Each servo of a soft robot hand pulls two opposite tendons: as one winds in, the other must pay out. This part does it. Datum: the face of the servo's horn, z away from the servo.
- The horn is 16 mm across, with two M2 threads on a 12 mm circle for M2 × 4 screws.
- The part serves two places. In one the tendons leave at z = 10 and 28, in the other at z = 16.5 and 21.5.
- Tendons are 0.5 mm braided line, with up to 70 N in one of them.
- A finger's full bend takes 12.6 mm of tendon, and the servo should turn about half a turn for it, either way.
- In the first place two walls with 8.4 mm bores stand at z = 4 to 8 and 30 to 34. In both, a wall with a 7.4 mm bore stands at z = 35.5 to 38.
- No lubrication. 300 a year.

Half a turn for 12.6 mm asks for a winding radius near 4 mm. With 0.5 mm line on a 7 mm core it is 3.75 mm, and the full bend takes 193°. The line never lies in two layers, so both sides wind at the same radius.

One spool serves both places. It has four grooves, 2.5 mm wide and 0.5 mm deep, each with a 1.2 mm cross hole for the tendon's knot. The two tendons are wound in opposite senses.

The body is 8 mm and, in the first place, runs in the walls' 8.4 mm bores. The last 3.3 mm are 7 mm across and turn in the end wall. This end support matters: 70 N on the inner grooves then bends the core with about 0.63 N m, less than 30 MPa beside a cross hole. Hung from the horn alone it would see up to 70 N × 21.5 mm = 1.5 N m at its root.

Acetal runs dry on plastic. It is turned from rod, with a 16 mm flange, 1.4 mm thick, for the horn's screws.

The model, in build123d:

```python
"""Spool. Two opposite tendons are knotted in its cross holes and wound in opposite senses, each in a groove of its own: in the first place the outer two grooves are used, in the other the inner two."""

import math
from build123d import *

LEAD_IN = 0.5
MODULE_W = 38
PAD_T = 3
GUIDE_Y = 9
SWAY_GUIDE = 2.5
KNOT_HOLE_D = 1.2
SPOOL_D = 7
SPOOL_FLANGE_T = 1.4
SPOOL_HOLE_D = 2.2
SPOOL_L = 37.8
CHEEK_D, CHEEK_SPAN, SPOOL_GROOVE_W = 8, (3.6, 34.5), 2.5
HORN_D = 16
HORN_T = 3
HORN_PCD = 12


def around(diameter, angles):
    return [(diameter / 2 * math.cos(math.radians(a)), diameter / 2 * math.sin(math.radians(a))) for a in angles]


def chamfered(points):
    """A closed outline of (r, z) corners; a third number is the chamfer at that corner."""
    out = []
    for before, here, after in zip(points[-1:] + points[:-1], points, points[1:] + points[:1]):
        if len(here) == 2:
            out.append(here)
            continue
        for other in (before, after):
            share = here[2] / math.dist(here[:2], other[:2])
            out.append((here[0] + (other[0] - here[0]) * share, here[1] + (other[1] - here[1]) * share))
    return out


def half_section(points):
    return Plane.XZ * Face(Wire.make_polygon(chamfered(points)))


def discs(points, diameter, z=0):
    return Sketch([Face(Wire.make_circle(diameter / 2, Plane((x, y, z)))) for x, y in points])


def make_ring(bore, outside, z0, z1):
    with BuildPart() as ring:
        revolve(half_section([(bore / 2, z0), (outside / 2, z0), (outside / 2, z1), (bore / 2, z1)]), Axis.Z)
    return ring.part


HALF = MODULE_W / 2
SPOOL_PROFILE = [(0, 0), (HORN_D / 2, 0, 0.2), (HORN_D / 2, SPOOL_FLANGE_T, 0.2), (SPOOL_D / 2, SPOOL_FLANGE_T), (SPOOL_D / 2, CHEEK_SPAN[0]), (CHEEK_D / 2, CHEEK_SPAN[0]),
                 (CHEEK_D / 2, CHEEK_SPAN[1], 0.3), (SPOOL_D / 2, CHEEK_SPAN[1]), (SPOOL_D / 2, SPOOL_L, LEAD_IN), (0, SPOOL_L)]
KNOT_HOLES = [HALF + PAD_T - HORN_T + offset for offset in (-GUIDE_Y, -SWAY_GUIDE, SWAY_GUIDE, GUIDE_Y)]

with BuildPart() as spool:
    revolve(half_section(SPOOL_PROFILE), Axis.Z)
    add([make_ring(SPOOL_D, HORN_D, z - SPOOL_GROOVE_W / 2, z + SPOOL_GROOVE_W / 2) for z in KNOT_HOLES], mode=Mode.SUBTRACT)
    extrude(discs(around(HORN_PCD, (0, 180)), SPOOL_HOLE_D), SPOOL_FLANGE_T, mode=Mode.SUBTRACT)
    extrude(Plane.XZ * discs([(0, z) for z in KNOT_HOLES], KNOT_HOLE_D), SPOOL_D, both=True, mode=Mode.SUBTRACT)

result = spool.part
```
